We need the piece that carries a dispensing robot's work table along its rails, past a fixed drip cover. Take u along the travel and v across, both from the middle, and z up from the rails' seat.

Below are four guide blocks, 42 x 32 mm, at u ±23, v ±32, with tops at z 16 and M3 threads 20 x 25 mm apart. A belt clamp hangs at z 12 from M4 screws at u ±5.5, v -2.6. Above, the table's underside is at z 34.5, with M5 screws at u ±32, v ±86.5, and 4 mm dowels at (0, 86.5) and (10, -86.5).

The cover stands between: 123 mm wide outside, 118 inside, its roof's underside at z 29 and its skirts ending at z 12.5. The base's deck is at z 2.5.

The table carries 10 kg and the belt pulls up to 110 N. A 12 mm damper at v 0, z 18 meets either end with 2.1 J. Adhesive drips. 500 a year.

The table is above the cover and the rails are beneath it, so the carriage has to reach round the skirts. That path is the same all along the travel, which suits an extrusion. Milled from a solid bar, three fifths of the metal would become chips. I use 6063, cut to 88 mm, the length over the blocks, with milled seats and an anodised finish.

An 8 mm plate lies on the blocks. From its edges, wings 6.5 mm thick pass under the skirts with 1.5 mm above them and 2 mm to the deck. Cheeks 13 mm thick then rise to the table and take its M5 threads and dowels. With all 100 N over one cheek, a wing sees 100 x 30.5 / 620 = 5 MPa.

A keel reaches down to z 12 between the blocks. One row bears on its side, which sets the carriage straight, and the other row has 0.5 mm of play. The keel also takes the belt clamp, and its ends, with the plate's, meet the dampers squarely.

CAD program (CadQuery, mm):

```python
"""X carriage."""

import math
import cadquery as cq

BASE_Z = 20  # the feet's height
FRAME_H = 81.5
BLOCK_W = 32
BLOCK_TOP = 16
BLOCK_HOLES = (20, 25)
BLOCK_PITCH = 46
RAIL_SPAN = 64
CARRIAGE_L = 88
CARRIAGE_T = 8
KEEL_Z, KEEL_PLAY = 12, 0.5  # the rib under a carriage: one row of blocks bears on its side, and the buffers meet its ends
BACK = -20
BELT_PITCH = 3
BELT_LAND = 0.38
PULLEY_TEETH = 16
PULLEY_R = PULLEY_TEETH * BELT_PITCH / math.tau
CLAMP_FACE = -PULLEY_R + BELT_LAND + 0.05
TABLE_W = 186
TABLE_T = 10
TABLE_TOP = 166
CHEEK_T = 13
X_SEAT = BASE_Z + FRAME_H - BACK
CHEEK_TOP = TABLE_TOP - TABLE_T - X_SEAT
PITCH = {3: 0.5, 4: 0.7, 5: 0.8, 6: 1}
CLEARANCE = {3: 3.4, 4: 4.5, 5: 5.5, 6: 6.6}
COUNTERBORE = {3: 6.5, 4: 8, 5: 10, 6: 11}
DOWEL_DEEP = 6
DOWEL_TIGHT = 3.98


def grid(xs, ys):
    return [(x, y) for x in xs for y in ys]


def pair(span, middle=0):
    return middle - span / 2, middle + span / 2


def symmetric(half):
    """A whole outline from its right half."""
    return [*half, *[(-x, y) for x, y in reversed(half)]]


CARRIAGE_TOP = BLOCK_TOP + CARRIAGE_T
BLOCK_US = [u for middle in pair(BLOCK_PITCH) for u in pair(BLOCK_HOLES[0], middle)]
BLOCK_VS = [v for middle in pair(RAIL_SPAN) for v in pair(BLOCK_HOLES[1], middle)]
KEEL_VS = (KEEL_PLAY - (RAIL_SPAN - BLOCK_W) / 2, (RAIL_SPAN - BLOCK_W) / 2)
CLAMP_VS = (CLAMP_FACE, 2)
CLAMP_SCREWS = [(u, sum(CLAMP_VS) / 2) for u in pair(11)]
SADDLE_IN, SADDLE_OUT, WING_ZS, CHEEK_BEVEL = 50, 56, (4.5, 11), 9
CHEEK_V = (TABLE_W - CHEEK_T) / 2
TABLE_SCREW_US = pair(64)
TABLE_SCREWS = grid(TABLE_SCREW_US, pair(2 * CHEEK_V))
TABLE_SCREW_DEEP = 13.5
TABLE_DOWELS = [(0, CHEEK_V), (10, -CHEEK_V)]  # staggered, so that the table fits one way only


def x_carriage_section():
    """The carriage's profile: over the rails, under the cover's skirts and up to the table."""
    out = TABLE_W / 2
    return [(KEEL_VS[0], BLOCK_TOP), (KEEL_VS[0], KEEL_Z), (KEEL_VS[1], KEEL_Z), (KEEL_VS[1], BLOCK_TOP)] + symmetric([
        (SADDLE_IN, BLOCK_TOP), (SADDLE_IN, WING_ZS[0]), (out - CHEEK_BEVEL, WING_ZS[0]), (out, WING_ZS[0] + CHEEK_BEVEL), (out, CHEEK_TOP),
        (out - CHEEK_T, CHEEK_TOP), (out - CHEEK_T, WING_ZS[1]), (SADDLE_OUT, WING_ZS[1]), (SADDLE_OUT, CARRIAGE_TOP)])


carriage = cq.Workplane("YZ").polyline(x_carriage_section()).close().extrude(CARRIAGE_L / 2, both=True)

# guide blocks and belt clamp
carriage = (
    carriage.copyWorkplane(cq.Workplane("XY", origin=(0, 0, CARRIAGE_TOP)))
    .pushPoints(grid(BLOCK_US, BLOCK_VS))
    .cboreHole(CLEARANCE[3], COUNTERBORE[3], 3.5)
    .pushPoints(CLAMP_SCREWS)
    .cboreHole(CLEARANCE[4], COUNTERBORE[4], 4.5)
)

# table screws and dowels, each with its deeper drilled pilot
carriage = (
    carriage.copyWorkplane(cq.Workplane("XY", origin=(0, 0, CHEEK_TOP)))
    .pushPoints(TABLE_SCREWS)
    .hole(5, TABLE_SCREW_DEEP)
    .pushPoints(TABLE_SCREWS)
    .hole(5 - PITCH[5], TABLE_SCREW_DEEP + 2.5 * PITCH[5])
    .pushPoints(TABLE_DOWELS)
    .hole(DOWEL_TIGHT, DOWEL_DEEP)
    .pushPoints(TABLE_DOWELS)
    .hole(round(DOWEL_TIGHT - 0.2, 1), DOWEL_DEEP + 1)
)

result = carriage
```
